Needed: a hinged base for a grinder's 13.7 kg wheel motor. Swinging it tightens the belt, which runs up from the motor.

Origin: middle of the hinge axis; x along the axis, y to the rear, z up.
- Hinge block: 78 wide, centred on x 0, with a 16 mm pin.
- Motor feet: underside at z 14; M8 bolts at x -91 and 9, y 81.5 and 206.5.
- Tension stud: M12, upright and fixed, at x 0, y 327. Its nuts press on the base from above and below through round-backed saddles, 30 long and 23 wide.
- Swing: 10 degrees one way, 7 the other.
- Belt pull: up to 250 N upward, at x -171, y 144.
- The feet must sit flat, and the motor's shaft must stay parallel to the hinge.
- 20 a year, indoors, dry.

The motor sits between hinge and stud, but the belt pulls well to one side: 250 N x 0.171 m = 43 N m of twist. A plate 12 mm thick and 185 wide carries that at about 5 MPa, so thickness is there for flat feet and thread length.

I cast it in GJL-300 in sand, because lugs, ribs and plate then come as one piece. The motor's seat is faced, and both lugs are reamed in line, which keeps the shaft parallel to the hinge. The lugs leave a gap of 79 mm for the 78 mm block. They run on under the plate as ribs and fade out at about y 218.

The stud stays upright while the plate tilts, so its hole is a slot, 14 wide, from y 317 to 342. The feet's M8 threads go right through.

CAD program (CadQuery, mm):

```python
"""Motor plate."""

from math import atan2, cos, radians, sin, tan
import cadquery as cq

DRAFT = 1.5
STOCK = 3
WHEEL_MOTOR = cq.Vector(-407, -68, 390)
MOTOR_HINGE = cq.Vector(-266, -212, 296)
MOTOR_STUD_Y = 115
STUD_SLOT = (14, -10, 15)
MOTOR_FEET = [(x, y) for x in (50, 150) for y in (-62.5, 62.5)]  # IEC 80, from the shaft's shoulder
MOTOR_LUGS = (37, 62)
MOTOR_LUG_R = 16


def outline(corners):
    """A sketch from corners (u, v) or (u, v, radius)."""
    points = [c[:2] for c in corners]
    sketch = cq.Sketch().polygon(points + points[:1])
    for c in corners:
        if len(c) == 3:
            sketch = sketch.reset().vertices(cq.selectors.NearestToPointSelector((c[0], c[1], 0))).fillet(c[2])
    return sketch.reset()


def motor_plate_casting(top):
    """Parted just under the motor's seat; its two lugs run on as ribs."""
    sole, (inner, outer), r = top - 12, MOTOR_LUGS, MOTOR_LUG_R
    ribs = [c for left, right in ((-outer - 2, -inner), (inner, outer + 2)) for c in ((left, sole, 4), (left + 0.6, -20), (right - 0.6, -20), (right, sole, 4))]
    plan = [(-115, 22, 12), (-outer, 22, 6), (-outer, -r, 4), (outer, -r, 4), (outer, 18, 12), (70, 34, 12), (70, 240, 30), (20, 354, 10), (-20, 354, 10), (-115, 240, 30)]

    section = (
        cq.Workplane("XZ", origin=(0, 360, 0))
        .placeSketch(outline([(-120, top), (-120, sole), *ribs, (120, sole), (120, top)]))
        .extrude(380)
    )

    # side view: round the lugs, along the ribs, then up to the sole
    lug = r + 1
    rise = atan2(sole + 4 + 13, 218 - 110)
    bend = (110 + 4 * sin(rise), -13 - 4 * cos(rise))
    side = (
        cq.Workplane("YZ", origin=(-120, 0, 0))
        .moveTo(-lug, 40)
        .lineTo(-lug, 0)
        .threePointArc((-lug * cos(radians(45)), -lug * sin(radians(45))), (0, -lug))
        .lineTo(110, -lug)
        .threePointArc((110 + 4 * sin(rise / 2), -13 - 4 * cos(rise / 2)), bend)
        .lineTo(bend[0] + (sole - bend[1]) / tan(rise), sole)
        .lineTo(360, sole)
        .lineTo(360, 40)
        .close()
        .extrude(240)
    )

    parting = (0, 0, top - STOCK)
    drafted = (
        cq.Workplane("XY", origin=parting)
        .placeSketch(outline(plan))
        .extrude(32, taper=DRAFT)
        .mirror("XY", parting, union=True)
    )
    return section.intersect(side).intersect(drafted)


motor, stud, (width, near, far) = WHEEL_MOTOR - MOTOR_HINGE, MOTOR_STUD_Y - MOTOR_HINGE.y, STUD_SLOT
top = motor.z - 80

pocket = cq.Workplane("XY").box(79, 66, 60).edges("|Z").fillet(8.5).translate((0, -7, 0))
pin = cq.Workplane("YZ").circle(8).extrude(MOTOR_LUGS[1], both=True)

result = (
    motor_plate_casting(top)
    .cut(pocket)
    .cut(pin)
    .copyWorkplane(cq.Workplane("XY", origin=(0, 0, top)))
    .pushPoints([(motor.x + x, motor.y + y) for x, y in MOTOR_FEET])
    .hole(8)  # IEC 80 base
    .copyWorkplane(cq.Workplane("XY", origin=(0, 0, top)))
    .pushPoints([(0, stud + (near + far) / 2)])
    .slot2D(far - near, width, 90)
    .cutThruAll()
)
```
